The lower edge of a drone cage's end wall, a 2 mm laminate sheet, needs backing on its outer face where two bearing blocks for the parcel-release shaft are screwed on. From the wall's middle, the blocks' 2.9 mm screws pass at 144 and 156 mm to either side, 7.5 mm above the cage floor; 3 mm rivets sit at the same height at 70 and 167 mm. Three claws, each 8 mm wide, swing through at the middle and at 179.5 mm to either side, reaching 7 mm above the floor, and corner posts start 15.5 mm above it. The shaft brings up to 245 N in a parachute opening. Eighty are needed a year, for outdoor use.

Laminate alone would let the block screws work loose at its free edge, so a metal strip spreads their load along the wall. It is flat and has no threads, which makes it a plain laser-cut piece of 6061-T6, 3 mm thick, then anodised.

The strip is 15 mm high, so it stops 0.5 mm under the corner posts. It is 346 mm long, and its ends stand 2.5 mm clear of the outer claws. The middle claw gets a notch 13 mm wide and 9 mm high, with 2.5 mm free on each side and 2 mm above. Only 6 mm of height remains there, but no bearing block loads that spot.

The screw holes are 3.4 mm, so the screws clamp the strip and bite only in the blocks. The rivet holes are 3.2 mm.

CAD program (CadQuery, mm):

```python
"""End rail. The origin is at the wall's middle, 7.5 mm above the cage floor, on the laminate's outer face; y points up and z outward."""

import cadquery as cq

CLEAR = {3: 3.4, 4: 4.5, 5: 5.5}
RIVET_HOLE = 3.2
CAGE = 380
RAIL_W = 15
END_RAIL_T = 3
END_RIVETS = (-167, -70, 70, 167)
CLAW_T = 8
BLOCK_X = 150
BLOCK_SCREWS = 12
BUSH_FLANGE_T = 1
END_PLAY = 0.5
CLAW_SPACER, CLAW_NOTCH_W, CLAW_NOTCH_H = 5, 13, 9  # the toes reach in through notches
CLAW_X = CAGE / 2 - BUSH_FLANGE_T - END_PLAY - CLAW_SPACER - CLAW_T / 2
SIDES = (-1, 1)


def window(x, y, width, length, radius):
    return (
        cq.Workplane("XY")
        .center(x, y)
        .rect(width, length)
        .extrude(END_RAIL_T)
        .edges("|Z")
        .fillet(radius)
    )


END_SCREWS = [i * BLOCK_X + j * BLOCK_SCREWS / 2 for i in SIDES for j in SIDES]


def claw_notches(rail, floor, claws):
    """Cut up from the lower edge at y = floor; this strip has only the middle claw's notch, and ends short of the outer claws."""
    for k in claws:
        rail = rail.cut(
            window(k * (CLAW_X + CLAW_T / 2), floor, CLAW_NOTCH_W + abs(k) * CLAW_T, 2 * CLAW_NOTCH_H, 3.2)
        )
    return rail


part = (
    cq.Workplane("XY")
    .rect(2 * CLAW_X - CLAW_NOTCH_W, RAIL_W)
    .extrude(END_RAIL_T)
    .faces(">Z")
    .workplane(origin=(0, 0, 0))
    .pushPoints([(x, 0) for x in END_SCREWS])
    .hole(CLEAR[3])
    .faces(">Z")
    .workplane(origin=(0, 0, 0))
    .pushPoints([(x, 0) for x in END_RIVETS])
    .hole(RIVET_HOLE)
)

result = claw_notches(part, -RAIL_W / 2, [0])
```
